The server hangs on slide rails by its side walls, and this part joins wall to rail. We need eight per server, 1.6 million a year.

The wall is 1.0 mm galvanised sheet and may be pierced. The rail's inner member is 2 mm thick and lies against the outside of the wall. It has a keyhole slot 4.8 mm wide with a 7.6 mm round entry. The rail goes on over the part, slides along and must then stay on. The next rail member passes 4.5 mm from the wall. Inside the wall a power supply slides past, so no more than 1 mm may stand proud there.

The loaded server weighs 177 N. Count on only four of the eight sharing it, and triple that for knocks: 133 N across each, with the server drawn out.

A round headed stud suits a keyhole, and at 1.6 million a year it is cold headed from soft steel wire and zinc plated.

The neck in the slot is 4.5 mm in diameter, 0.3 mm less than the slot, and 2.2 mm long for the 2 mm rail. The head is 7 mm, so it passes the 7.6 mm entry and then overlaps the slot by about 1.1 mm a side. It ends 3.7 mm from the wall, clear of the next member. The head keeps the rail from coming away from the wall, but nothing on the stud stops it sliding back to the entry. The rail's inner member must have a spring catch that locks behind one stud on each side; without it the server can drop off when drawn out.

A 3 mm tail goes through the wall and is staked inside to 4.2 mm. That leaves 0.6 mm proud, and the neck's shoulder seats against the outside.

The weakest section is the 3 mm tail at the wall face. With the rail pushed out against the head, the load acts 1.2 mm away: 133 x 1.2 / 2.65 = 60 MPa, low for this steel.

The part in FreeCAD (millimetres):

```python
"""Rail stud, drawn as staked in the wall; z = 0 is the wall's outside and +z points to the rail.

It is headed with a plain tail, 3 mm in diameter and about 2.2 mm long, which staking spreads to the 4.2 mm drawn here.
"""

import FreeCAD as App
import Part
from FreeCAD import Vector

T = 1.0

STUD_HEAD = [(1.5, 0), (2.25, 0), (2.25, 2.2), (3.5, 2.2), (3.5, 3.4), (3.2, 3.7), (0, 3.7)]
profile = [(0, -1.6), (2.1, -1.6), (2.1, -T), (1.5, -T), *STUD_HEAD]

outline = Part.makePolygon([Vector(r, 0, z) for r, z in profile + profile[:1]])
piece = Part.Face(outline).revolve(Vector(0, 0, 0), Vector(0, 0, 1), 360)

result = piece
Part.show(result)
```
